We need a rigid piece that sets a robot's wrist 450 mm further out on its forearm. Both neighbours end in a flat collar of 186 mm diameter with a centring bore, 140 mm wide and 6 mm deep. The forearm's collar face is the datum; the wrist's faces it at +450 mm, on the same axis. Both collars can be drilled and tapped to suit you.

At the datum the load is up to 2,700 N·m of bending from weight and 7,700 N·m when the arm accelerates at its peak, in any direction as the forearm rolls, and 2,000 N·m of twist at peak. The wrist must come back at the same angle after it has been taken off. Mass out here costs payload. It works in welding dust and spatter. We build 400 arms a year with one each.

Bending from every side calls for a round tube, and the joints call for wide collars. Cast as one piece in ductile iron, it needs no welds beside the loaded corners.

The tube is 138 mm outside and 116 inside. Its section modulus is 129,000 mm³, so 7,700 N·m gives 60 MPa. Stiffness matters more here: over the length it bends by less than a thousandth of a radian under the weight.

Each end has a collar of 186 × 22 mm and a 5 mm pilot, 0.06 mm under the neighbour's bore. Twelve M12 screws on a 162 mm circle carry at most 4 × 7,700/(12 × 0.162) = 15.8 kN each from bending. The circle just lets their washers clear the tube and the radius at its end. One 10 mm dowel hole per face, between two screws, fixes the angle.

The piece is sand-cast round a single straight core. Only the collars and the 20 mm of tube next to each are turned, then the collars are drilled in a jig; the rest of the tube stays as cast. In a sharp corner between tube and collar a casting tears as it cools, and cracks start under load. So each of these corners has a radius of 5 mm in the pattern, with 3 mm of stock on the collar's inner face and on the 20 mm of tube next to it. Both are then turned, with a radius of 2 mm left between them. Of the 2.5 mm between washers and tube that leaves 0.5 mm, which is a washer's play on its screw. The tube has to be turned there, since as cast it can be 1 mm out.

The part in CadQuery (millimetres):

```python
"""Extender. The datum, the forearm's collar face, lies at z = 661, and z runs on towards the wrist."""

import math
import cadquery as cq

CLEARANCE = 13  # ISO 273, M12
SLIP = 0.06  # shaft under hole
COLLAR_D = 186
COLLAR_PILOT = 140
TUBE_END = 661
EXTENDER = 450
EXTENDER_FLANGE = 22
COLLAR_COVE = 2  # turned between the tube and each collar; the washers lie 2.5 from the tube
COLLAR_CIRCLE = 162
COLLAR_DOWEL = (81, 0)
DOWEL_D = 10
DOWEL_DEPTH = 14
TUBE_D = 138
BORE = 116
SPIGOT = 5
EDGE = 0.5

far_end = TUBE_END + EXTENDER
bottom, top = TUBE_END - SPIGOT, far_end + SPIGOT
pilot_r = (COLLAR_PILOT - SLIP) / 2
collar_r, tube_r, bore_r = COLLAR_D / 2, TUBE_D / 2, BORE / 2

# The (radius, z) line of turned steps, with a chamfer on each free edge
profile = [
    (bore_r + EDGE, bottom),
    (pilot_r - EDGE, bottom),
    (pilot_r, bottom + EDGE),
    (pilot_r, TUBE_END),
    (collar_r - EDGE, TUBE_END),
    (collar_r, TUBE_END + EDGE),
    (collar_r, TUBE_END + EXTENDER_FLANGE - EDGE),
    (collar_r - EDGE, TUBE_END + EXTENDER_FLANGE),
    (tube_r, TUBE_END + EXTENDER_FLANGE),
    (tube_r, far_end - EXTENDER_FLANGE),
    (collar_r - EDGE, far_end - EXTENDER_FLANGE),
    (collar_r, far_end - EXTENDER_FLANGE + EDGE),
    (collar_r, far_end - EDGE),
    (collar_r - EDGE, far_end),
    (pilot_r, far_end),
    (pilot_r, top - EDGE),
    (pilot_r - EDGE, top),
    (bore_r + EDGE, top),
    (bore_r, top - EDGE),
    (bore_r, bottom + EDGE),
]

# Only the inner corners at the two collars have the tube's radius
extender = (
    cq.Workplane("XZ")
    .polyline(profile)
    .close()
    .revolve(360, (0, 0), (0, 1))
    .edges("%CIRCLE")
    .filter(lambda e: abs(e.radius() - tube_r) < 1e-3)
    .fillet(COLLAR_COVE)
)

# Screw holes through both collars, clear of the tube between them
screw_holes = (
    cq.Workplane("XY", origin=(0, 0, TUBE_END))
    .polarArray(COLLAR_CIRCLE / 2, 15, 360, 12)
    .circle(CLEARANCE / 2)
    .extrude(EXTENDER)
)

# Reamed dowel hole with its drill point, one in each collar face
dowel_hole = (
    cq.Workplane("XZ", origin=(*COLLAR_DOWEL, TUBE_END))
    .polyline([
        (0, 0),
        (DOWEL_D / 2, 0),
        (DOWEL_D / 2, DOWEL_DEPTH),
        (0, DOWEL_DEPTH + DOWEL_D / 2 * math.tan(math.radians(31))),
    ])
    .close()
    .revolve(360, (0, 0), (0, 1))
)

result = (
    extender
    .cut(screw_holes)
    .cut(dowel_hole)
    .cut(dowel_hole.mirror("XY", (0, 0, TUBE_END + EXTENDER / 2)))
)
```
